- Covers two AA cells lying end to end in a toy's battery tube. Children open it without tools and should see which way the cells lie.
- Datum: the tube's middle, x along the cells, z up. Cells are at most 14.5 mm across.
- The trough below is 19 mm across, 122.4 mm long, and ends at z = 3. Each end wall has a recess 8.4 mm wide, its floor 59.85 mm from the middle at the barb, with a barb 3.8 mm wide and 0.7 mm proud. The barb is flat below, at z = -6.3, and sloped above. A fingernail notch lies behind the recess's lower end.
- Another block must plug on top, at the middle: octagonal socket 12.45 mm across, 9.5 mm deep, 0.6 degrees of taper a side. It may be pulled off with up to 65 N.
- 20,000 a year, opened perhaps a hundred times each.

Latches in one piece with the lid need no screws and cannot get lost. One hangs from each end, 8 mm wide and reaching down to z = -8.3, with a window 4.2 x 2.8 mm that drops over the barb.

They have to bend 0.7 mm over a free length of 9.3 mm. At 1.35 mm thick the strain is 1.5 x 1.35 x 0.7 / 9.3² = 1.6%, which ABS stands for this many openings. The tip runs on below the window, so a fingernail in the notch can lift it.

Pulling a block off the top with 65 N puts about 33 N on each latch. In the latch, the bar under its window bends most: 33 x 4.2 / 12 = 12 N mm, about 16 MPa.

The lid itself is held only at its ends, 121 mm apart, so beside the stud it takes 33 x 54 = 1780 N mm. A plain arch has a second moment of area of 124 mm⁴, which would make 42 MPa on the crown and 52 MPa on the rim, about where ABS yields, and it would bow up by 65 x 121³ / (48 x 2200 x 124) = 9 mm. So a skirt 2 mm thick runs down each side, from z = 5 to z = -5 over the middle 100 mm, and is joined to the lid above the rim. That raises the second moment to about 1300 mm⁴, for 1780 x 8.5 / 1300 = 12 MPa on the skirts' lower edges and a bow of about 1 mm. Past the skirts' ends the arch alone takes at most 33 x 10.5 = 350 N mm, or 10 MPa. The skirts stand 0.4 mm clear of the tube's outside, as the latches let the lid shift 0.2 mm to either side.

The lid is clear ABS, to show the cells. It follows the tube's 19 mm outside with a 15 mm bore, and a hollow octagonal stud rises from its middle. The mould parts on the rim, with a slide for each window.

A block stops on the lid's crown at z = 9.5, so the stud's 12.5 mm foot lies there, 0.05 mm tight in the socket. With its foot at the top of the bore, at z = 7.5, the taper would leave 12.46 mm at the crown: only 0.01 mm tight, which hardly holds a block.

The part in build123d (millimetres):

```python
"""Battery lid."""

from math import radians, tan
from build123d import *

STUD = 12.5  # over the flats
STUD_LENGTH = 9.25
STUD_BORE = 9.8
PLAY = 0.2  # clearance beside the barbs; it also thickens the latches and end walls
LEAD = 0.4  # lead-in chamfers
DRAFT = 1
RIB_DRAFT = 0.6  # of the latches and skirts, and the self-locking taper of the stud
PEG_PLAY = 0.1
TUBE = 19
TUBE_BORE = 15
TUBE_LENGTH = 122.4
TUBE_SEAM = 3
LATCH = 8
LATCH_THICKNESS = 1.25
LATCH_END = -8.3
BARB_WIDTH = 3.8
BARB_AT = -6.3
LATCH_WINDOW = BARB_WIDTH + 2 * PLAY, 2.8
SKIRT = 2  # thickness
SKIRT_LENGTH = 100
SKIRT_TOP = 5
SKIRT_END = -5
SKIRT_GAP = 0.4  # beside the tube; the latches let the lid shift by half of this
UP = Align.CENTER, Align.CENTER, Align.MIN
TAPER = tan(radians(RIB_DRAFT))


def octagon(flats, plane=Plane.XY):
    with BuildSketch(plane) as sketch:
        RegularPolygon(flats / 2, 8, major_radius=False, rotation=22.5)
    return sketch.sketch


def stud(root=1):
    """The kit's plug: a hollow, tapered octagon that stands on z = 0 and reaches into the wall below."""
    with BuildPart() as part:
        extrude(octagon(STUD + 2 * TAPER * root, Plane.XY.offset(-root)), root + STUD_LENGTH, taper=RIB_DRAFT)
        chamfer(part.edges().group_by(Axis.Z)[-1], LEAD)
        with Locations((0, 0, -root)):
            Cone(STUD_BORE / 2 - TAPER * root, STUD_BORE / 2 + TAPER * STUD_LENGTH, root + STUD_LENGTH, align=UP, mode=Mode.SUBTRACT)
    return part.part


with BuildPart() as part:
    Cylinder(TUBE / 2, TUBE_LENGTH, rotation=(0, 90, 0))
    split(bisect_by=Plane.XY.offset(TUBE_SEAM))
    with BuildSketch(Plane.XY.offset(TUBE_SEAM)):
        Rectangle(TUBE_LENGTH, 2 * TUBE)
    extrude(amount=TUBE, taper=DRAFT, mode=Mode.INTERSECT)
    add(Pos(0, 0, TUBE / 2) * stud(root=TUBE_SEAM))  # its foot lies on the crown, where a block stops
    with BuildPart(mode=Mode.SUBTRACT):
        Cylinder(TUBE_BORE / 2, TUBE_LENGTH, rotation=(0, 90, 0))
        with BuildSketch(Plane.XY.offset(TUBE_SEAM)):
            Rectangle(TUBE_LENGTH - 2 * LATCH_THICKNESS - 2 * PLAY, 2 * TUBE)
        extrude(amount=TUBE, taper=DRAFT, mode=Mode.INTERSECT)
    with BuildSketch(Plane.XY.offset(TUBE_SEAM)):  # latches
        with GridLocations(TUBE_LENGTH - LATCH_THICKNESS - PLAY / 2, 1, 2, 1):
            Rectangle(LATCH_THICKNESS + PLAY / 2, LATCH)
    extrude(amount=LATCH_END - TUBE_SEAM, taper=RIB_DRAFT)
    outer = TUBE / 2 + SKIRT_GAP + SKIRT
    for end, inner in ((SKIRT_TOP, TUBE_BORE / 2), (SKIRT_END, outer - SKIRT)):  # ledges above the rim, and the skirts that hang from them
        with BuildSketch(Plane.XY.offset(TUBE_SEAM)):
            with GridLocations(1, inner + outer, 1, 2):
                Rectangle(SKIRT_LENGTH, outer - inner)
        extrude(amount=end - TUBE_SEAM, taper=RIB_DRAFT)
    with Locations((0, 0, BARB_AT - PEG_PLAY / 2)):
        Box(2 * TUBE_LENGTH, *LATCH_WINDOW, align=UP, mode=Mode.SUBTRACT)

result = part.part
```
